- Function: holds the eyepiece of a microscope on its head and keeps stray light out.
- Datum: the point where the beam is bent. The tube's axis starts there and leans 47 degrees from upright, toward the viewer.
- Eyepiece: standard 23.2 mm fit, 24 mm long. Its 29 mm shoulder rests on the tube's end, 55 mm from the datum. A 2.2 mm screw from the right locks it, 41 mm from the datum.
- Head: a white ABS cone with 2 mm walls. It is 40.5 mm across at 1.5 mm below the datum, centred 13.5 mm behind it, and widens to 58 mm about 41 mm below. Its slightly domed top lies 3.5 mm below. The hole for the tube is 26.5 mm across.
- Load: a phone pressed on with 15 N along the tube, 58 mm off its axis.
- No screws may show at the head.
- 50,000 a year.

The tube must meet a cone at a slant, hold a straight eyepiece, and still leave a mould.

It is white ABS, like the head, and bonded to it. The lower end is cut to the head's shape as a saddle. Inside that, a 26.4 mm spigot fills the hole through the 2 mm wall and sets the direction. The press of a phone gives 15 x 58 = 870 N mm, about 1 MPa in the tube itself; the joint is what needs testing.

The outside tapers to 27.8 mm at the end, which leaves 1.9 mm of wall.

A drafted bore can't guide a straight eyepiece. So the bore is 23.95 mm at the end and narrows inward, and three ribs with straight crests leave 23.25 mm over the first 34 mm. The ribs widen downward, so that the core can pull, and end where the bore has narrowed to their crests. If they stopped at 26 mm, just past the eyepiece, the bore there would still be 23.4 mm, and the core would catch on a step of 0.08 mm under each.

A slide forms the 2.4 mm hole for the lock screw and a flat seat for its head. The inside is sprayed matt black, with the seats masked.

The part in FreeCAD (millimetres):

```python
"""Tube. Sits with a saddle on the head, and with a spigot in its wall."""

from math import radians, tan

import FreeCAD as App
import Part
from FreeCAD import Vector

wall, play = 2, 0.1
small_clear = 2.4
tube_lean, mirror_z, tube_root_d, tube_end_d, tube_l, spigot_d = 47, 160.5, 30.8, 27.8, 55, 26.4
turret_lean, rim_y, rim_height, head_d, head_top_d, head_top_y, head_top_z = 20, 11.7, 119.7, 58, 40.5, 13.5, 157
head_crown, head_edge = 250, 3
eyepiece_fit = 23.2
eyepiece_tail = 24
lock_z = 41
lock_x = 13.7
X, Y, Z = Vector(1, 0, 0), Vector(0, 1, 0), Vector(0, 0, 1)
TURRET = App.Placement(Vector(0, rim_y, rim_height), App.Rotation(X, turret_lean))


def post(d, z0, z1, taper):
    """A round boss or cored hole, d across at z0, that narrows toward z1."""
    h = abs(z1 - z0)
    direction = Vector(0, 0, 1 if z1 > z0 else -1)
    return Part.makeCone(d / 2, d / 2 - h * tan(radians(taper)), h, Vector(0, 0, z0), direction)


def in_tube(body):
    """A body of the head, seen from the frame of the tube."""
    return body.translated(Vector(0, 0, -mirror_z)).rotated(Vector(), X, -tube_lean)


def head_cone(inset):
    rim = Part.Wire(Part.makeCircle(head_d / 2 - inset))
    rim.Placement = TURRET
    top = Part.Wire(Part.makeCircle(head_top_d / 2 - inset, Vector(0, head_top_y, head_top_z + 2)))
    return Part.makeLoft([rim, top], True)


def head_body(inset):
    # the poles of the crown lie along x, clear of the head
    crown = (
        Part.makeSphere(head_crown - inset)
        .rotated(Vector(), Y, 90)
        .translated(Vector(0, head_top_y, head_top_z - head_crown))
    )
    body = head_cone(inset).common(crown)
    if not inset:
        edges = [e for f in body.Faces if isinstance(f.Surface, Part.Sphere) for e in f.Edges]
        body = body.makeFillet(head_edge, edges)
    return body


def rib_section(width, z):
    x0 = (eyepiece_fit + play / 2) / 2
    x1 = x0 + 1
    y = width / 2
    return Part.makePolygon(
        [Vector(x0, -y, z), Vector(x1, -y, z), Vector(x1, y, z), Vector(x0, y, z), Vector(x0, -y, z)]
    )


def tube_bore():
    bore = post(eyepiece_fit + 0.75, tube_l, -26, taper=0.6)
    rib_end = tube_l - eyepiece_tail - 10  # here the bore has narrowed to the crests, and the core can pull
    rib = Part.makeLoft([rib_section(0.6, tube_l), rib_section(1.2, rib_end)], True)
    for turn in (60, 180, 300):  # ribs, whose straight crests take a standard 23.2 mm eyepiece
        bore = bore.cut(rib.rotated(Vector(), Z, turn))
    return bore


def lock_hole():
    start = eyepiece_fit / 2 - 0.5
    shank = Part.makeCylinder(small_clear / 2, lock_x - start, Vector(start, 0, lock_z), X)
    head = Part.makeCylinder(4.8 / 2, 40 - lock_x, Vector(lock_x, 0, lock_z), X)
    return shank.fuse(head)


saddle_pad = Part.makeBox(60, 80, head_top_z - 6 - 100, Vector(-30, head_top_y + 35 - 40, 100))
tube_spigot = post(spigot_d, 14, -28, taper=0.6).cut(in_tube(head_body(wall)))

tube = (
    Part.makeCone(tube_root_d / 2, tube_end_d / 2, tube_l + 40, Vector(0, 0, -40))
    .cut(in_tube(saddle_pad))
    .cut(in_tube(head_body(0)))
    .fuse(tube_spigot)
    .cut(tube_bore())
    .cut(lock_hole())
)

result = tube
Part.show(result)
```
